- A fold-down board on the loading side of a transport rack's shelf. Shut, it keeps packs on; open, it hangs down outside.
- Datum: shelf's top z = 0; x from the middle between the posts; y outward from the posts' axes.
- Posts: 22 mm across, at x = ±342.
- Two hinges, 55 mm long, at x = ±200, axis at y = 11.5, z = 2. Their leaves lie under the board, upper face at z = 4, reaching in to y = −7.
- Two spring bolts at the upper corners shoot into the posts. Their cases are 54 × 12 mm, centred on y = 0, with their base at z = 90.
- Load: 80 kg sliding outward at 3 m/s², 240 N spread along the board.
- Handled daily; no sharp edges. 300 a year.

Hinges below and bolts above both need a level seat, and the board must resist bending outward. A channel gives all three: 1.5 mm S235 sheet, laser-cut, with a 16 mm flange bent inward along each long edge.

It is 86 mm high, filling the space from hinge leaf to bolt case. At 656 mm long it leaves 3 mm to each post.

After the bend, 13 mm of each flange is flat, enough for the 12 mm bolt case. The lower flange lies on the hinge leaves.

Taken as supported only at its ends, the board sees 240 × 656 / 8 = 19.7 N m. The channel's modulus is about 217 mm³: 91 MPa. A flat sheet of the same thickness has 32 mm³ and would yield.

The smooth outer face is toward the user. Cut edges are broken on the mill before coating.

The part in build123d (millimetres):

```python
"""Side board. Its outer face lies on z = 0, its top edge toward +y."""

from build123d import *

SIDES = (-1, 1)  # lower edge, upper edge
DOWN = (0, 0, -1)
UNDER = (Align.CENTER, Align.CENTER, Align.MAX)
SHELF_T = 1.5
BOARD_L = 656
BOARD_H = 86
BOARD_DEEP = 16


def flange(edge, way, length, t, leg, fold=DOWN, ears=0):
    """A flange bent square, inner radius t. edge: the middle of the flat's edge, on the outside of the bend; way: outward from there; ears: how far its ends stand past the bend."""
    section = Plane(edge, x_dir=way, z_dir=Vector(fold).cross(Vector(way)))
    with BuildPart() as bent:
        with BuildSketch(section):
            with Locations((0, -2 * t)):
                Circle(2 * t)
                Circle(t, mode=Mode.SUBTRACT)
                Rectangle(3 * t, 3 * t, align=(Align.MIN, Align.MIN), mode=Mode.INTERSECT)
        extrude(amount=length / 2, both=True)
        with BuildSketch(section):
            with Locations((t, -2 * t)):
                Rectangle(t, leg - 2 * t, align=(Align.MIN, Align.MAX))
        extrude(amount=length / 2 + ears, both=True)
    return bent.part


height = BOARD_H - 4 * SHELF_T
with BuildPart() as board:
    Box(BOARD_L, height, SHELF_T, align=UNDER)
    for side in SIDES:
        add(flange((0, side * height / 2, 0), (0, side, 0), BOARD_L, SHELF_T, BOARD_DEEP))

result = board.part
```
